- Takes the drive from a motor pinion to the hollow input of a robot's base reducer.
- Datum: the input's flange face, 156 mm across, height 0, upward positive.
- The input has a spigot of 99.96 mm, 6 mm high, and six M6 threads on a 136 mm circle.
- Pinion: 19 teeth, module 2.5, 20°, its axis 150 mm away, teeth from −1 to 24 mm.
- A ball bearing 110 × 140 × 16 in the housing above, from 33 to 49 mm, steadies the gear.
- A fixed cable tube of 90 mm passes through the middle.
- Housing: 135 mm radius up to 32 mm.
- Peak torque 10,000 / 36 = 278 N m, both ways, at up to 660 rpm, in grease.
- 1,200 a year.

At 150 mm between axes the mate of a 19-tooth pinion has 2 × 150 / 2.5 − 19 = 101 teeth. Its tip diameter of 257.5 mm leaves 6 mm to the housing.

The teeth carry 278 / 0.126 = 2.2 kN. Over a 22 mm face that is about 90 MPa at the root, modest for case-hardened 16MnCr5. The pinion's teeth overlap the face at both ends, so height errors cost no contact.

Gear and bearing journal are one piece, turned and hobbed, with the fits ground after hardening. The 100 mm bore centres on the spigot and clears the cable tube by 5 mm all round. A 118 mm hub rises to the bearing and gives its ring a 4 mm shoulder; the journal is 0.03 mm tight. Six M6 screws through the web clamp the gear to the input, so friction carries the torque. The flanks stay as hobbed, which saves grinding and costs some noise.

The model, in CadQuery:

```python
"""Centre gear. Heights count from the robot's floor: the input's flange face, the brief's height 0, lies at z = 270."""

import math
import cadquery as cq

TIGHT = 0.03  # on a shaft that is pressed
CLEARANCE = {6: 6.6}


def polar(radius, angle):
    return radius * math.cos(math.radians(angle)), radius * math.sin(math.radians(angle))


BEARING_BORE, BEARING_WIDTH = 110, 16  # 6822
GEAR_MODULE, TEETH, BACKLASH = 2.5, 101, 0.1
CENTRE_GEAR_Z, CENTRE_GEAR_WIDTH, CENTRE_BEARING_Z = 270, 22, 303
EDGE = 0.5
PRESSURE_ANGLE = 20


def tip_diameter(teeth, module=GEAR_MODULE):
    return module * (teeth + 2)


def gap_angle(radius, module, teeth):
    """Half of the gap between two involute teeth at a radius, in degrees."""
    pressure = math.radians(PRESSURE_ANGLE)
    roll = math.acos(min(1, module * teeth / 2 * math.cos(pressure) / radius))
    return math.degrees((math.pi / 2 + BACKLASH / module) / teeth + math.tan(roll) - roll - math.tan(pressure) + pressure)


CENTRE_GEAR_TOP = CENTRE_BEARING_Z + BEARING_WIDTH
low, high = CENTRE_GEAR_Z, CENTRE_GEAR_Z + CENTRE_GEAR_WIDTH

# Blank: corners (radius, height), with a chamfer on each free edge
rim_r, shoulder_r, seat_r, bore_r = tip_diameter(TEETH) / 2, 118 / 2, (BEARING_BORE + TIGHT) / 2, 100 / 2
profile = [
    (bore_r + EDGE, low),
    (rim_r - EDGE, low),
    (rim_r, low + EDGE),
    (rim_r, high - EDGE),
    (rim_r - EDGE, high),
    (shoulder_r, high),
    (shoulder_r, CENTRE_BEARING_Z - EDGE),
    (shoulder_r - EDGE, CENTRE_BEARING_Z),
    (seat_r, CENTRE_BEARING_Z),
    (seat_r, CENTRE_GEAR_TOP - EDGE),
    (seat_r - EDGE, CENTRE_GEAR_TOP),
    (bore_r + EDGE, CENTRE_GEAR_TOP),
    (bore_r, CENTRE_GEAR_TOP - EDGE),
    (bore_r, low + EDGE),
]
blank = cq.Workplane("XZ").polyline(profile).close().revolve(360, (0, 0, 0), (0, 1, 0))

# Gaps between the teeth
pitch = GEAR_MODULE * TEETH / 2
root, tip = pitch - 1.25 * GEAR_MODULE, pitch + 1.2 * GEAR_MODULE
radii = [root + (tip - root) * (k / 5) ** 1.5 for k in range(6)]
left, right = [[polar(r, side * gap_angle(r, GEAR_MODULE, TEETH)) for r in radii] for side in (1, -1)]
gap = (
    cq.Workplane("XY")
    .moveTo(*left[0])
    .spline(left[1:], includeCurrent=True)
    .lineTo(*right[-1])
    .spline(right[-2::-1], includeCurrent=True)
    .threePointArc((root, 0), left[0])
    .close()
    .extrude(high - low)
    .val()
)
gaps = (
    cq.Workplane("XY", origin=(0, 0, low))
    .polarArray(0, 180 / TEETH, 360, TEETH)
    .eachpoint(lambda place: gap.moved(place))
)

# Screw holes
result = (
    blank.cut(gaps)
    .copyWorkplane(cq.Workplane("XY", origin=(0, 0, high)))
    .polarArray(136 / 2, 0, 360, 6)
    .hole(CLEARANCE[6])
)
```
